Design the screw that pushes food through a hand meat grinder and drives its cutter.

- Datum: the barrel's rear face, X toward the outlet.
- Barrel: 36 mm bore to X 66, with ribs against turning food. The food enters round X 28.
- Grid: X 66 to 72, with an 18 mm bearing hole and windows out to radius 20 mm.
- Cutter: 13 mm thick, running against the grid's outer face. Its socket is 18.5 mm across with flats 11.25 mm apart, 10 mm deep, then an 8.6 mm hole. An M8 nut, 12 mm long, holds it.
- Crank: square pocket, 15 mm at its mouth at X −15, 13 mm deep, each wall closing 1 in 10, corners of 3 mm radius. An M6 screw, 14 mm long, seats on the hub's back at X −31.
- It turns clockwise, seen from the crank, at up to 80 rpm, and must move 12 cm³ a turn.
- Worst torque: 36.8 Nm, all reaching the cutter.
- It slides out rearward for washing in hot water.
- 50,000 a year, at low cost.

Clockwise turning and a forward push call for a left-handed flight. I cast it in grey iron without cores: the flights cross the mould's parting squarely, so they draw. They are then turned to 35 mm, which clears the bore by 0.5 mm.

The lead falls from 36 to 32 mm, and a second flight rises near the outlet to pack the food. Both flights end flush with the collar and wipe the grid.

A 35.7 mm disc closes the barrel's rear and is one bearing; a 17.7 mm journal is the other. The journal is 6.12 mm long in a 6 mm grid, so the nut clamps the cutter on the screw's shoulders and not on the grid. At the 11 mm flats 36.8 Nm gives about 80 MPa, against a strength of 250 MPa.

The tapered square is 11.5 mm long and stops 1.5 mm short of the pocket's floor, so its flats seat first. The M6 hole is tapped after tinning, so no tin stays in it.

The part in CadQuery (millimetres):

```python
"""Feed screw."""

from math import cos, exp, pi, radians, sin, tan
import cadquery as cq

BLEND_R = 3
CHAMFER = 0.8
M8 = 8
M6, M6_PITCH = 6, 1
PLAY = 0.3
CUTTER_GAP, COLLAR_GAP = 0.05, 0.07  # before and behind the outlet grid, with the wing nut tight
BARREL_L = 72
BORE_D, JOURNAL_D, GRID_X = 36, 18, 66
SHANK_D, SHANK_X, STUD_X = 17, -15, 105
FLIGHT_D, CAST_FLIGHT_D, ROOT_D, FLIGHT_X = 35, 38, 15, (7, GRID_X)
LEADS, SECOND_FLIGHT_X, FLANK_ANGLE = (36, 32), 45, 46
COLLAR_D, FLARE_L = 23, 7
FLATS, PILOT_X = 11, 81
SQUARE, TAPER = 15, 1 / 10  # across the flats where the shank enters the hub, and the slope of each flat
SQUARE_L, TAP_DEPTH, DRILL_DEPTH = 11.5, 12, 14.5
POCKET_R = 3
CUTTER_X, COLLAR_X = BARREL_L + CUTTER_GAP, GRID_X - COLLAR_GAP
SQUARE_X = SHANK_X - SQUARE_L
DISC_R, JOURNAL_R = (BORE_D - PLAY) / 2, (JOURNAL_D - PLAY) / 2
DRILL_POINT = (M6 - M6_PITCH) / 2 * tan(radians(20))
SHANK = [(SQUARE_X, SHANK_D / 2 - TAPER * SQUARE_L), (SHANK_X, SHANK_D / 2), (0, SHANK_D / 2)]
DISC = [(0, DISC_R), (FLIGHT_X[0] - 1, DISC_R), (FLIGHT_X[0], FLIGHT_D / 2)]
DISC_FACE = [(FLIGHT_X[0] + 0.5, ROOT_D / 2 + BLEND_R), (FLIGHT_X[0] + BLEND_R, ROOT_D / 2 - 0.5)]
FLARE = [(COLLAR_X - FLARE_L, ROOT_D / 2 - 0.5), (COLLAR_X, COLLAR_D / 2)]
NOSE = [(COLLAR_X, JOURNAL_R), (PILOT_X - CHAMFER, JOURNAL_R), (PILOT_X, JOURNAL_R - CHAMFER), (PILOT_X, M8 / 2),
        (STUD_X - CHAMFER, M8 / 2), (STUD_X, M8 / 2 - CHAMFER)]


def turned(*outline):
    """A round about X from its outline (x, radius)."""
    points = [(outline[0][0], 0), *[p for p in outline if p[1]], (outline[-1][0], 0)]
    return cq.Workplane("XY").polyline(points).close().revolve(360, (0, 0, 0), (1, 0, 0))


def rod(d, start, end):
    return turned((start, d / 2), (end, d / 2))


def flight_point(x, angle):
    """On the left-handed flight as cast, at an angle from its crest. The lead shortens, and a second flight rises near the outlet."""
    lead = LEADS[0] + (LEADS[1] - LEADS[0]) * (x - FLIGHT_X[0]) / (FLIGHT_X[1] - FLIGHT_X[0])
    twist = radians(angle - 720 * (x - FLIGHT_X[0]) / (LEADS[0] + lead))
    # The flight crosses the parting squarely and is steeper in between, so that it draws from the sand
    x += lead / (4 * pi) * sin(2 * twist)
    first, second = (exp(-(a / FLANK_ANGLE) ** 2) for a in (min(angle, 360 - angle), angle - 180))
    rise = 1 / (1 + exp((SECOND_FLIGHT_X - x) / 3))
    r = ROOT_D / 2 + (CAST_FLIGHT_D - ROOT_D) / 2 * (first + second * rise)
    return cq.Vector(x, r * cos(twist), r * sin(twist))


def flights():
    grid = [[flight_point(x, angle) for angle in range(0, 361, 10)] for x in range(-2, PILOT_X, 2)]
    rear, front = ([cq.Vector(x, p.y, p.z) for p in row] for x, row in ((-6, grid[0]), (PILOT_X + 3, grid[-1])))  # flat ends
    skin = cq.Face.makeSplineApprox([rear, *grid, front], tol=0.02, minDeg=3)
    ends = [cq.Face.makeFromWires(cq.Wire.assembleEdges([edge])) for edge in skin.Edges() if edge.IsClosed()]
    return cq.Workplane(obj=cq.Solid.makeSolid(cq.Shell.makeShell([skin, *ends])))


def taper_square(start, end, corner):
    """The square that the crank drives, between two places along the shank."""
    sides = [SQUARE + 2 * TAPER * (x - SHANK_X) for x in (start, end)]
    first, last = (cq.Sketch().rect(side, side).vertices().fillet(corner) for side in sides)
    return (
        cq.Workplane("YZ", origin=(start, 0, 0))
        .placeSketch(first, last.moved(cq.Location(cq.Vector(0, 0, end - start))))
        .loft()
    )


shank = turned(*SHANK).intersect(taper_square(SQUARE_X, 0, POCKET_R))

# The flights end flush with the collar, and wipe the back of the grid
flight_span = (
    cq.Workplane("YZ", origin=(DISC[1][0], 0, 0))
    .rect(2 * FLIGHT_D, 2 * FLIGHT_D)
    .extrude(COLLAR_X - DISC[1][0])
)
core = cq.Workplane("XY").add(shank).add(turned(*DISC, *DISC_FACE)).add(turned(*FLARE, *NOSE))
part = flights().intersect(rod(FLIGHT_D, SHANK_X, STUD_X)).intersect(flight_span).union(core)

# The wing nut clamps the cutter on the shoulders of the flats. The journal is longer than the grid is thick, so it turns freely
beside_flats = (
    cq.Workplane("YZ", origin=(CUTTER_X, 0, 0))
    .pushPoints([(0, (FLATS + COLLAR_D) / 2), (0, -(FLATS + COLLAR_D) / 2)])
    .rect(COLLAR_D, COLLAR_D)
    .extrude(PILOT_X - CUTTER_X)
)
part = part.cut(beside_flats)

# Tapped for the thumb screw
core_r = (M6 - M6_PITCH) / 2
tapping = turned((0, M6 / 2), (TAP_DEPTH, M6 / 2), (TAP_DEPTH, core_r), (DRILL_DEPTH, core_r), (DRILL_DEPTH + DRILL_POINT, 0))
part = part.cut(tapping.translate((SQUARE_X, 0, 0)))

result = part
```
